Each leg of a 31 g toy quadcopter is a tube with a motor pressed into it from below. The open end needs closing.

Datum: ground, on the leg's axis, mm.

- Leg: ends at z 1.2, outside diameter 8.1. Bore 6.32 just inside the end, 6.25 at z 4.5.
- Motor: flat base at z 4.5. It must not work its way down in hard landings.
- Slot: one side of the leg is open from its end upward, about 3.6 wide there. Two 0.6 leads leave the motor's base and turn up through it, and must not be pinched.
- Landings: drops of 1 m on hard floors, and no scratches on furniture.
- Pushed in by hand, and pulled out again to change a motor.
- Four per craft, 1,200,000 a year.

A soft plug can do three jobs: cushion, stopper and motor support. TPE suits all three and is moulded in one shot.

The pad is 7.8 across, just inside the leg's outline, and 1.2 thick, with a rounded lower edge. Above it a stem 0.4 larger than the bore is squeezed in and holds by friction, so it needs no glue and can be pulled out. The stem reaches z 4.5 and backs the motor directly.

The stem is hollow, with a wall of 1.2 to 1.3 mm, which lets it yield as it enters and leaves room for the leads. A notch 2 wide lets both leads out side by side. Below the notch a key 0.8 high fits the leg's slot with 0.1 a side, so the notch can only face the right way.

CAD program (CadQuery, mm):

```python
"""Foot. A pad whose hollow stem is squeezed into the leg and backs the motor; a key in the leg's slot turns its notch to the leads."""

import math
import cadquery as cq

DRAFT = 0.6
SLOPE = math.tan(math.radians(DRAFT))
LEAD_IN = 0.3
CUP_D = 8.5
CUP_PRESS = 0.06
VENT_W = 3.2
VENT_Z = 13
MOTOR_D = 6
MOTOR_L = 15
MOTOR_Z = 4.5
CAN_TOP_Z = MOTOR_Z + MOTOR_L
FOOT_D, FOOT_H, STEM_T, KEY_H, FOOT_PRESS = 7.8, 1.2, 1, 0.8, 0.4


def bore_radius(z):
    """A cup's drafted bore, which is snug at the can's top and opens toward the foot."""
    return (MOTOR_D - CUP_PRESS) / 2 + (CAN_TOP_Z - z) * SLOPE


def vent(play=0):
    """The slot in a leg for leads and cooling air, along x."""
    half = VENT_W / 2 - play
    return (
        cq.Workplane("YZ")
        .polyline([(-half - 0.2, 0), (half + 0.2, 0), (half, VENT_Z), (-half, VENT_Z)])
        .close()
        .extrude(CUP_D)
    )


r, stem = FOOT_D / 2, bore_radius(MOTOR_Z)
section = [
    (0, 0),
    (r - 0.1, 0),
    (r, FOOT_H),
    (bore_radius(FOOT_H) + FOOT_PRESS / 2, FOOT_H),
    (stem + FOOT_PRESS / 2, MOTOR_Z - 3 * LEAD_IN),
    (stem - LEAD_IN, MOTOR_Z),
    (stem - STEM_T, MOTOR_Z),
    (stem - STEM_T - 0.1, FOOT_H),
    (0, FOOT_H),
]
foot = (
    cq.Workplane(cq.Plane(origin=(0, 0, 0), xDir=(-1, 0, 0), normal=(0, 1, 0)))
    .polyline(section)
    .close()
    .revolve(360, (0, 0, 0), (0, 1, 0))
    .faces("<Z")
    .edges()
    .fillet(0.7)
)

notch = [(-STEM_T, FOOT_H + KEY_H), (STEM_T, FOOT_H + KEY_H), (STEM_T + 0.1, MOTOR_Z), (-STEM_T - 0.1, MOTOR_Z)]
foot = foot.cut(
    cq.Workplane("YZ", origin=(r, 0, 0)).polyline(notch).close().extrude((r + 2) / 2, both=True)
)

key = (
    cq.Workplane("XY", origin=(0, 0, FOOT_H))
    .circle(r - 0.1)
    .circle(stem - 0.5)
    .extrude(KEY_H)
    .intersect(vent(0.1))
)

result = foot.union(key)
```
